A stirred bioreactor has a glass of 158 mm bore, with four upright baffles that stop the broth swirling. They form a cage that hangs from the lid. This part is one of the three baffles that carry the cage, at -90°, 0° and 90° round the stirrer.

Heights count down from the lid's underside, radii from the stirrer's axis.
- Two hoops of 5 mm rod tie the cage together, at 55 and 195 mm. Their centreline radius is 70.5 mm, and nothing may stand outside them.
- The lid has an M4 tapped hole 64.5 mm out along the baffle's middle plane and 11 mm clockwise of it, seen from above.
- The turbines are 72 mm across; the lower one's blades end at 218 mm.
- Stirring twists the cage with up to 0.9 N m, or 0.9 / (3 × 0.0645) = 4.7 N sideways on each hanger. The cage must not swing.
- Broth at 37 °C, steam at 121 °C.
- 450 a year.

The baffle is a flat strip with one foot, so I laser-cut it from 1.5 mm 316L, which bears broth and steam, and bend the top over once.

The strip is 17 mm wide, about a tenth of the glass bore, which is a usual proportion for baffles. It ends flush with the hoops at radius 73 mm, so 6 mm stays open along the glass. At 226 mm long it reaches 8 mm below the lower turbine's blades.

Edge-on, the strip is (17 / 1.5)² = 128 times as stiff as across its face. With hangers at right angles, a sideways push on the cage always meets at least one of them partly edge-on. The stirrer's twist meets all three across their faces, but there the hoops keep the strips from tilting. Even with the whole twist taken at the lower hoop, the strips let it move round by only about 4.7 × (55³ + 140³) / (12 × 193 000 × 4.8) = 1.2 mm, where 4.8 mm⁴ is the strip's 17 × 1.5³ / 12.

Two notches, 5.2 mm wide and 5 mm deep, take the hoops and locate them for welding. They leave 12 mm of strip.

The tab reaches 17 mm from the strip's middle plane. Its 4.5 mm hole lets the cage settle on three M4 screws, and a 7 mm screw head stays 5 mm clear of the bend. Left square, the tab's outer corner would be √(73² + 17²) = 75 mm from the stirrer's axis and stand 2 mm outside the hoops, which is not allowed. So the tab's outer edge slants in from the bend. This takes 73 - √(73² - 17²) = 2 mm off at the corner, which then lies at 73 mm, flush with the hoops.

The part in FreeCAD (millimetres):

```python
"""Hanger baffle.

x runs out from the stirrer's axis, and z up from the strip's lower end; the lid's underside is at z = 226.
GLASS_Z, PLATE_Z, BAFFLE_Z and HOOP_Z are heights above the bench.
"""

import math

import FreeCAD as App
import Part
from FreeCAD import Vector

SHEET, BEND_R = 1.5, 1.5
GLASS_Z = 20
GLASS_H = 291
PLATE_GAP = 1
PLATE_Z = GLASS_Z + GLASS_H + PLATE_GAP
BAFFLE_R = 73
BAFFLE_W = 17
BAFFLE_Z = 86
HOOP_D = 5
HOOP_Z = (117, 257)
TAB_L, TAB_HOLE = 17, 11
HANGER_L = PLATE_Z - BAFFLE_Z


def drilled(shape, places, d, depth):
    """Holes that run down from each place."""
    return shape.cut([Part.makeCylinder(d / 2, depth, p, Vector(0, 0, -1)) for p in places])


def folded(x, top, tab, width, thickness=SHEET, radius=BEND_R):
    """Sheet bent along a line through the middle of its thickness."""
    t = thickness / 2
    bend_y, bend_z = -(radius + t), top - radius - t

    def bend(r):
        """Start, middle and end of the bend at radius r."""
        return [
            Vector(x, bend_y + r * math.cos(a), bend_z + r * math.sin(a))
            for a in (0, math.pi / 4, math.pi / 2)
        ]

    outer, inner = bend(radius + thickness), bend(radius)
    sides = Part.makePolygon([outer[0], Vector(x, t, 0), Vector(x, -t, 0), inner[0]])
    ends = Part.makePolygon([inner[2], Vector(x, -tab, top - t), Vector(x, -tab, top + t), outer[2]])
    section = Part.Wire(
        sides.Edges
        + [Part.Arc(*inner).toShape()]
        + ends.Edges
        + [Part.Arc(*reversed(outer)).toShape()]
    )
    return Part.Face(section).extrude(Vector(width, 0, 0))


def tab_trimmed(shape):
    """Slants the tab's outer edge in from the bend, so that its corner is flush with the hoops."""
    corner, low = math.sqrt(BAFFLE_R**2 - TAB_L**2), HANGER_L - 2 * SHEET
    start = Vector(BAFFLE_R, -SHEET, low)
    outline = Part.makePolygon([start, Vector(corner, -TAB_L, low), Vector(BAFFLE_R, -TAB_L, low), start])
    return shape.cut(Part.Face(outline).extrude(Vector(0, 0, 3 * SHEET)))


def hoop_notches(shape):
    r = (HOOP_D + 0.2) / 2
    x0, x1 = BAFFLE_R - HOOP_D, BAFFLE_R + HOOP_D
    notches = []
    for z in [z - BAFFLE_Z for z in HOOP_Z]:
        low, high = Vector(x0 + r, -SHEET, z - r), Vector(x0 + r, -SHEET, z + r)
        sides = Part.makePolygon([high, Vector(x1, -SHEET, z + r), Vector(x1, -SHEET, z - r), low])
        end = Part.Arc(low, Vector(x0, -SHEET, z), high).toShape()
        notches.append(Part.Face(Part.Wire(sides.Edges + [end])).extrude(Vector(0, 2 * SHEET, 0)))
    return shape.cut(notches)


top = HANGER_L - SHEET / 2
baffle = folded(BAFFLE_R - BAFFLE_W, top, TAB_L, BAFFLE_W)
baffle = tab_trimmed(baffle)
baffle = drilled(baffle, [Vector(BAFFLE_R - BAFFLE_W / 2, -TAB_HOLE, HANGER_L)], 4.5, SHEET)
baffle = hoop_notches(baffle)

result = baffle
Part.show(result)
```
